A terminal block grips each pushed-in wire with one spring. We need 15 million of these springs a year. All positions are from the centre of the plastic post that carries the spring.

1. The post is 2.6 mm across, inside a curved seat of 1.85 mm radius.
2. The wire lies against a copper face 7.4 mm to one side. Press a 1.8 mm wire with at least 7 N, close fully without a wire, and grip harder when it is pulled upward, up to 60 N.
3. Brace on a second copper face 1.75 mm to the other side. At one clamp this face is hollow higher up; it is sound at every clamp only from 6.8 to 7.9 mm below the post.
4. The room is 3.55 mm wide, between a copper plate and a plastic wall, with 0.65 mm radii in the corners on the copper side.
5. A pusher with a rounded tip, 2.9 mm wireward and 1.1 mm below the post, moves down 2.0 mm. This must open 2.4 mm.
6. It works up to 90 °C.

High force in a small loop calls for hard strip: stainless 301, 0.3 x 3.35 mm, in +C1900 temper. It is notched, parted and formed on a multi-slide, then tempered. Bends have a 1.2 mm inside radius, four times the thickness.

The loop is 3.6 mm outside, so it sits in the seat with 0.05 mm around it. The clamping leg runs nearly flat under the pusher, then falls at 38° to an edge 8.2 mm from the post. With that slope a 27° swing opens 2.4 mm; a level leg would open 0.9 mm. An upward pull drives the leg toward closure.

The holding leg ends 7.7 mm below the post, on sound copper at every clamp. It tapers to 1 mm, so that it bends along its length and clears the corner radius. The clamping edge has 0.3 mm chamfers for the same corner.

A spring formed to the shape it has when shut misses the 7 N. It gives about 1.9 N mm per degree; a 1.8 mm wire swings the leg 21° and presses on it 6.0 mm below the post, so the force is 21 x 1.9 / 6.0 = 6.6 N, and nothing holds the empty clamp shut. So the free shape, which the program draws, has its two legs 4° further apart: that gives 25 x 1.9 / 6.0 = 7.9 N on the wire and about 2 N when shut. The holding leg takes the 4°: its end stands 0.5 mm further out, and the copper pushes it in as it is fitted.

Stress at full stroke, 31° from the free shape, is close to the strip's limit and must be tested.

CAD program (OpenSCAD, mm):

```openscad
// Clamping spring in its free shape; shut in the block, its holding leg is turned in by PRELOAD. The origin is the post's centre;
// names ending in _Z are heights in the block, where the post's centre is at POST_Z.

$fn = 96;

POST_Z = 26.2;
CLAMP_PITCH = 10.2;
BAR_T = 0.8;
BAR_Z = 16.1;
BAR_TOP = BAR_Z + BAR_T;
CONTACT_U = 7.65;
HOLD_U = CONTACT_U + BAR_T - CLAMP_PITCH;  // the second copper face; at one clamp it is the back of the next clamp's contact wall
LAND_H = 0.25;
LAND_U = CONTACT_U - LAND_H;
SPRING_T = 0.3;
SPRING_BEND_R = 1.2;
LOOP_D = 3.6;
PRELOAD = 4;  // the holding leg is formed this many degrees further out, so that the spring presses even when shut
LOOP_FROM = 215 - PRELOAD;
LOOP_TO = 22;
TOE_Z = 18.5;
HEEL_Z = 21.1;
HEEL_LIFT = 0.45;
KINK_LENGTH = 2.2;
LEG_LENGTHS = [2.15, 2.1];
LEG_ANGLES = [-3, -38];  // the leg's end is long and steep, so that a small swing opens the clamp
TOE_W = 1.0;
TAPER_Z = 27.3;  // the holding leg tapers with its moment, so that all of it bends
SPRING_W = 3.35;
TIP_CHAMFER = 0.3;
eps = 0.01;

function polar(length, angle) = length * [cos(angle), sin(angle)];
function swing(p, angle) = polar(p[0], angle) + polar(p[1], angle + 90);  // about the post
function heading(a, b) = atan2(b[1] - a[1], b[0] - a[0]);
function steps(angle) = ceil(abs(angle) / 360 * $fn);

// Rounded corner b between a and c, as [point, heading] pairs
function bend(a, b, c, r) =
    let (
        from = heading(a, b),
        turn = heading(b, c) - from,
        side = sign(turn),
        centre = b - polar(r * tan(abs(turn) / 2), from) + polar(r, from + 90 * side),
        n = steps(turn)
    )
    [for (i = [0 : n]) let (h = from + turn * i / n) [centre + polar(r, h - 90 * side), h]];

// Centre line about the post, from the holding leg's toe round the loop to the clamping edge
loop_r = (LOOP_D - SPRING_T) / 2;
bend_r = SPRING_BEND_R + SPRING_T / 2;
slope = LEG_ANGLES[1];
loop_in = polar(loop_r, LOOP_FROM);
loop_out = polar(loop_r, LOOP_TO);
toe = swing([HOLD_U + SPRING_T / 2, TOE_Z - POST_Z], -PRELOAD);
heel = swing([HOLD_U + SPRING_T / 2 + HEEL_LIFT, HEEL_Z - POST_Z], -PRELOAD);
kink = loop_in + polar(KINK_LENGTH, LOOP_FROM + 90);
knee = loop_out + polar(LEG_LENGTHS[0], LOOP_TO - 90);
elbow = knee + polar(LEG_LENGTHS[1], LEG_ANGLES[0]);
tip = elbow + polar((LAND_U + SPRING_T / 2 * sin(slope) - elbow[0]) / cos(slope), slope);

loop_steps = steps(LOOP_TO - LOOP_FROM);
spring_path = concat(
    [[toe, heading(toe, heel)]],
    bend(toe, heel, kink, bend_r),
    bend(heel, kink, loop_in, bend_r),
    [for (i = [0 : loop_steps])
        let (a = LOOP_FROM + (LOOP_TO - LOOP_FROM) * i / loop_steps)
        [polar(loop_r, a), a - 90]],
    bend(loop_out, knee, elbow, bend_r),
    bend(knee, elbow, tip, bend_r),
    [[tip, slope]]
);

// Strip of the given width along a path of [point, heading] pairs
module trace(path, width) {
    polygon(concat(
        [for (p = path) p[0] + polar(width / 2, p[1] + 90)],
        [for (i = [len(path) - 1 : -1 : 0]) path[i][0] + polar(width / 2, path[i][1] - 90)]
    ));
}

toe_y = TOE_W / 2;
edge_y = SPRING_W / 2;
below = BAR_TOP - POST_Z;

module leg_taper() {
    translate([-LOOP_D, 0, 0])
        rotate([90, 0, 90])
            linear_extrude(height = LOOP_D)
                polygon([
                    [toe_y, below],
                    [edge_y + eps, below],
                    [edge_y + eps, TAPER_Z - POST_Z],
                    [edge_y, TAPER_Z - POST_Z],
                    [toe_y, HEEL_Z - POST_Z]
                ]);
}

module tip_corner() {
    translate([tip[0], 0, tip[1]])
        rotate([0, -slope, 0])
            linear_extrude(height = SPRING_T + 2 * eps, center = true)
                polygon([
                    [-TIP_CHAMFER - eps, edge_y + eps],
                    [eps, edge_y - TIP_CHAMFER - eps],
                    [eps, edge_y + eps]
                ]);
}

difference() {
    rotate([90, 0, 0])
        linear_extrude(height = SPRING_W, center = true)
            trace(spring_path, SPRING_T);
    // The tapered holding leg and the chamfered tip clear the rounded corners on the copper side
    for (side = [0, 1])
        mirror([0, side, 0]) {
            rotate([0, PRELOAD, 0]) leg_taper();
            tip_corner();
        }
}
```
